A toy robot's arm is turned by hand on a mount that stands still in the torso, and a rubber ring (10 mm bore, 2 mm cord) between the two should brake it. Distances run inward from the arm's inner face: the arm's 6.6 mm pivot pin ends at 6 mm under a screwed-on 9 mm washer; the torso's round cup, 26.4 mm across, has its floor at 14 mm and the back of that floor at 15.7 mm. The floor has two slots 10.2 mm wide, above and below, from 7.7 to 10.85 mm off the axis, and two 7.2 mm wide, front and rear, from 11 to 12.5 mm off it. A child may pull outward with 20 N at the hand, 74 mm from the axis; 200,000 a year, pushed on by hand once the torso is closed.

The mount goes on from outside, with the torso closed, so it has to snap in. ABS is springy enough for that and matches the shell.

Two hooks pass the wide slots and catch behind the floor with 0.8 mm barbs. They are about 2.2 mm thick at the root and 12 mm long, so snapping in strains them by 1.5 × 2.2 × 0.75 / 12² = 1.7%. The hand's pull loads one hook with about 75 N, some 20 MPa with bending, half of ABS's yield. Two keys in the narrow slots stop the mount from turning, and a 26.2 mm spigot centres it in the cup.

The ring lies in a groove whose floor is 1.6 mm from the arm's face, which squeezes the cord by a fifth. The neck round it stands 0.3 mm off the arm and props it when the hand is pulled. Four ribs brace the pin's eye. The visible part is a hollow, off-centre cone, 1.5 mm thick in its face and from 1.2 mm (below) to 1.8 mm (above) in its side; windows in its face let the mould form the barbs.

CAD program (CadQuery, mm):

```python
"""Shoulder disc. z = 0 is the arm's inner face and z runs outward, so the torso lies at minus z; y is up.
SHOULDER_AT[0], CUP_X and CATCH_X count outward from the torso's middle."""

import math
import cadquery as cq

DRAFT = 0.6
SHUT_DRAFT = 4  # of windows and notches, in which the mould's halves shut on each other
LIMB_WALL = 1.5  # wall of head, arms and wheels
SHOULDER_AT = (56.8, 27.5, 37.5)
DISC_R, DISC_FOOT_R, DISC_DROP, DISC_FACE, DISC_FOOT, DISC_NECK_R = 15.5, 19.2, 3.2, -2.8, -10.6, 8.4
CUP_R, CUP_X, CATCH_X, KEY_W = 13.2, 42.8, 41.1, 7  # the disc's seat in the torso, and the two keys that pass through it
HOOK_R, HOOK_W, HOOK_T, HOOK_BARB, HOOK_LEAD = 10.8, 10, 2, 0.8, 2.8  # 27 N snaps an arm on; 20 N outward at the hand gives 18 MPa in a hook
PIVOT_D = 6.6
PIVOT_END = -6
RING_BORE, RING_CORD, RING_GAP = 10, 2, 1.6  # greased friction rings, squeezed by a fifth: 0.12 N m


def lean(height, draft=DRAFT):
    return abs(height) * math.tan(math.radians(draft))


def post(d, root, tip, draft=DRAFT):
    """A drafted round boss, pin or cored hole along z: d across at its tip, wider at its root."""
    high = abs(tip - root)
    cone = cq.Solid.makeCone(d / 2 + lean(high, draft), d / 2, high, cq.Vector(0, 0, root), cq.Vector(0, 0, (tip - root) / high))
    return cq.Workplane(obj=cone)


def rib(x, y, root, tip, draft=DRAFT):
    """A drafted block along z: x by y at its tip, larger at its root."""
    more = lean(tip - root, draft)
    plane = cq.Plane(origin=(0, 0, root), xDir=(1, 0, 0), normal=(0, 0, tip - root))
    return cq.Workplane(plane).rect(x + 2 * more, y + 2 * more).extrude(abs(tip - root), taper=draft)


def turned(points):
    """A solid of revolution about z through (radius, z) corners."""
    return cq.Workplane("XZ").polyline(points).close().revolve(360, (0, 0, 0), (0, 1, 0))


def disc_body(wall):
    """The lopsided cone of a shoulder disc with its neck, wall inside the skin."""
    up = cq.Vector(0, 0, 1)
    foot = cq.Wire.makeCircle(DISC_FOOT_R - 1.2 * wall, cq.Vector(0, -DISC_DROP, DISC_FOOT - 0.01 * wall), up)
    face = cq.Wire.makeCircle(DISC_R - 0.6 * wall, cq.Vector(0, -0.45 * wall, DISC_FACE - wall), up)
    body = cq.Workplane(obj=cq.Solid.makeLoft([foot, face], True))
    return body.union(post(2 * (DISC_NECK_R - wall), DISC_FACE - wall - 0.5, -0.3 - 1.6 * wall, draft=3))


def hook_catch(up):
    """Where a hook's barb lies on the torso's drafted flat."""
    return CATCH_X - SHOULDER_AT[0] - 0.05 - up * lean(HOOK_R)


def hook_wedge():
    """The flanks of the hooks and of their windows."""
    return rib(HOOK_W - 0.8, 40, 0, hook_catch(1) - 0.5 - HOOK_LEAD, draft=SHUT_DRAFT)


def hook_windows():
    """Openings through which the mould forms the hooks' barbs."""
    barb = HOOK_R + HOOK_BARB
    windows = cq.Workplane("YZ")
    for up in (1, -1):
        catch = hook_catch(up)
        corners = [(HOOK_R - lean(catch), 0), (barb + lean(catch, SHUT_DRAFT), 0), (barb, catch), (HOOK_R, catch)]
        windows = windows.polyline([(up * y, z) for y, z in corners]).close()
    return windows.extrude(HOOK_W, both=True).intersect(hook_wedge())


seat, inside = CUP_X - SHOULDER_AT[0], DISC_FACE - LIMB_WALL + 0.5
spigot = (
    post(2 * CUP_R - 0.2, inside, seat)
    .cut(post(2 * CUP_R - 2.6, seat, inside))
    .cut(rib(HOOK_W + 3, 40, seat, inside))
)
for x in (CUP_R - 1.42, -(CUP_R - 1.42)):
    spigot = spigot.union(rib(1.1, KEY_W - 0.25, inside, seat - 2).translate((x, 0, 0)))  # keys

hooks = cq.Workplane("YZ")
for up in (1, -1):
    catch, barb = hook_catch(up), HOOK_R + HOOK_BARB
    corners = [
        (HOOK_R - HOOK_T - 0.35, inside),
        (barb, inside),
        (barb, catch - 0.5),
        (HOOK_R - 0.4, catch - 0.5 - HOOK_LEAD),
        (HOOK_R - HOOK_T, catch - 0.5 - HOOK_LEAD),
    ]
    hooks = hooks.polyline([(up * y, z) for y, z in corners]).close()
hooks = hooks.extrude(HOOK_W, both=True).intersect(hook_wedge())

room = disc_body(LIMB_WALL)
for angle in (45, 135, 225, 315):
    brace = rib(8, 1, 0, PIVOT_END + 0.3).translate((CUP_R - 4.6, 0, 0))
    room = room.cut(brace.rotate((0, 0, 0), (0, 0, 1), angle))  # brace the pivot's eye on the spigot

disc = (
    disc_body(0)
    .cut(room)
    .union(spigot)
    .union(post(PIVOT_D + 3.4, -1, PIVOT_END + 0.05))
    .union(hooks)
    .cut(hook_windows())
    .cut(turned([(0, 0), (PIVOT_D / 2 + 0.8, 0), (PIVOT_D / 2 + 0.2, -0.6), (PIVOT_D / 2 + 0.12, PIVOT_END), (0, PIVOT_END)]))
    .cut(turned([(RING_BORE / 2 - 0.25, 0), (RING_BORE / 2 + RING_CORD + 0.25, 0), (RING_BORE / 2 + RING_CORD + 0.2, -RING_GAP), (RING_BORE / 2 - 0.2, -RING_GAP)]))
)

result = disc
```
